We need a part between a gantry's beam and the cap of its leg. It stays on the beam when the loader moves site, so only four bolts per leg are undone. 240 a year.

Datum is the leg's centre, y to the rear. The cap below is flat, 430 x 250 mm. M16 bolts sit at x = ±170: at y = 100 they pass down through your part into the cap; at y = -100 they come up through the cap and end in your part.

The beam above is 120 mm deep, centred on y = -75. Two slots in its underside, at y = -100 and y = -50, take M8 nuts. Behind it, two angle brackets each send an M8 screw down into your part at x = ±195, y = 30.

A caught fall puts 15 kN downward at y = -270. Keep the mass low; fitters lift the beam with this on it.

The underside must lie flat on the cap, yet the beam's screws enter from there. Six M8 screws, three to a slot at x = -120, 0 and 120, therefore sit in counterbores 11 mm deep, which hide their 8 mm heads and leave 14 mm to clamp.

The plate is 430 x 250 x 25 mm, matching the cap. In 6061 it weighs about 7 kg, against 21 kg in steel. The 25 mm thickness gives the front M16 bolts a long thread, which aluminium needs.

The load tips the beam over the plate's front edge at y = -125. The slot screws are only 25 and 75 mm behind that edge. The M8 threads for the angle brackets are 155 mm behind it, so they take much of the pull off the slots.

It is milled flat and drilled on a vacuum table, then tapped in a jig and anodised.

CAD program (CadQuery, mm):

```python
"""Saddle."""

import cadquery as cq


def grid(xs, ys):
    return [(x, y) for x in xs for y in ys]


def both(half, about=0):
    return (about - half, about + half)


CLEAR = {4: 4.5, 5: 5.5, 6: 6.6, 8: 9, 10: 11, 16: 17.5}
BEAM_D = 120
BEAM_TRACK = 25
COLUMN_Y = 75
CAP_L = 430
CAP_D = 250
CAP_R = 5
CAP_BOLT_X, CAP_BOLT_Y = 170, 100
SADDLE_T, SADDLE_SCREWS = 25, grid((-120, 0, 120), both(BEAM_TRACK, -COLUMN_Y))
KNEE_T = 14
KNEE_HOLE = 45
KNEE_X = 195

plate = (
    cq.Workplane("XY")
    .box(CAP_L, CAP_D, SADDLE_T, centered=(True, True, False))
    .edges("|Z")
    .fillet(CAP_R)
)

# screws, with their counterbores in the underside
plate = (
    plate.pushPoints(SADDLE_SCREWS)
    .circle(CLEAR[8] / 2)
    .cutThruAll()
    .pushPoints(SADDLE_SCREWS)
    .circle(15 / 2)
    .cutBlind(SADDLE_T - KNEE_T)
)

# cap bolts: tapped on one side, clear on the other
plate = (
    plate.pushPoints(grid(both(CAP_BOLT_X), [-CAP_BOLT_Y]))
    .circle(16 / 2)
    .cutThruAll()
    .pushPoints(grid(both(CAP_BOLT_X), [CAP_BOLT_Y]))
    .circle(18 / 2)
    .cutThruAll()
)

# tapped holes for the knees
plate = (
    plate.pushPoints(grid(both(KNEE_X), [BEAM_D / 2 + KNEE_HOLE - COLUMN_Y]))
    .circle(8 / 2)
    .cutThruAll()
)

result = plate
```
